On the left wall of the tower there is an opening for servicing the motor that turns the chuck. Its cover must also carry the tube through which stock enters.

Use the chuck's axis as datum. The opening is 466 mm wide and 520 mm high, centred sideways on the axis, with its middle 2 mm above it. The wall is 2 mm sheet and holds M4 nuts in two rows of three, at -200, 0 and 200 mm sideways, 269 mm above and below the opening's middle. The entry tube is 110 mm in outside diameter, about 3 kg, and reaches 238 mm into the tower. In front of it sits a plastic bush with a 148 mm flange and four M4 screws on a 130 mm circle, at 45 degrees. Stock of up to 40 kg knocks against the bush when it is loaded. 120 covers a year.

The cover is a flat plate of 2 mm DC01, laser-cut. It lies on the outside of the wall and laps the opening by 18 mm all round, which makes it 502 x 556 mm. The nuts then sit in the middle of the lap, 9 mm from either edge. The corners have an 8 mm radius, since people pass close by.

The hole for the entry tube is 110.1 mm, so the tube slides in and is centred. In 2 mm sheet it can still lean by 1.6 degrees, which is nearly 7 mm at its far end, so a jig holds it square while it is welded. It sits 2 mm below the plate's middle, because the opening is that much above the axis.

Six 4.5 mm holes take the cover's screws. Four 5.4 mm holes on the 130 mm circle take pressed-in M4 nuts for the bush, which can then be changed from outside when it is worn. Cover, tube and bush come away together and open the whole hatch.

The part in FreeCAD (millimetres):

```python
"""Hatch cover.

The origin is the middle of the plate's outer face, 2 mm above the chuck's axis; y points up and z into the tower.
AXIS_Z and HATCH_Z are heights above the floor.
"""

import math
import FreeCAD as App
import Part
from FreeCAD import Vector

AXIS_Z = 1100
SKIN = 2
WELD_PLAY = 0.1  # of a tube in the sheet that it is welded into
HATCH, HATCH_Z, HATCH_LAP = (466, 520), 1102, 18  # for the chuck's servo
HATCH_SCREWS = [(i * 200, k * (HATCH[1] + HATCH_LAP) / 2) for i in (-1, 0, 1) for k in (-1, 1)]
ENTRY_D = 110
BUSH_PCD = 130
THREAD = {3: (0.5, 3.4, 6.5, 5.5, 2.5), 4: (0.7, 4.5, 8, 7, 3), 5: (0.8, 5.5, 9.5, 8.5, 4), 6: (1, 6.6, 11, 10, 5), 8: (1.25, 9, 14, 13, 6), 12: (1.75, 13.5, 20, 18, 10), 20: (2.5, 22, 32, 30, 17)}
CLINCH = {3: (4.2, 6.3, 1.5), 4: (5.4, 7.9, 2), 5: (6.4, 8.7, 2), 6: (8.7, 11, 4)}  # self-clinching nuts: hole, diameter, height


def polar(r, angle):
    return r * math.cos(math.radians(angle)), r * math.sin(math.radians(angle))


def circle_of(pcd, count, z, start=0, centre=(0, 0)):
    return [(centre[0] + x, centre[1] + y, z) for x, y in (polar(pcd / 2, start + 360 * k / count) for k in range(count))]


def holes(points, d):
    return [Part.makeCylinder(d / 2, SKIN + 2, Vector(p[0], p[1], -1)) for p in points]


width, height = HATCH[0] + 2 * HATCH_LAP, HATCH[1] + 2 * HATCH_LAP
cover = Part.makeBox(width, height, SKIN, Vector(-width / 2, -height / 2, 0))
cover = cover.makeFillet(8, [e for e in cover.Edges if e.BoundBox.ZLength > SKIN / 2])
cover = cover.cut(
    holes([(0, AXIS_Z - HATCH_Z)], ENTRY_D + WELD_PLAY)
    + holes(HATCH_SCREWS, THREAD[4][1])
    + holes(circle_of(BUSH_PCD, 4, 0, 45, (0, AXIS_Z - HATCH_Z)), CLINCH[4][0])
)

result = cover
Part.show(result)
```
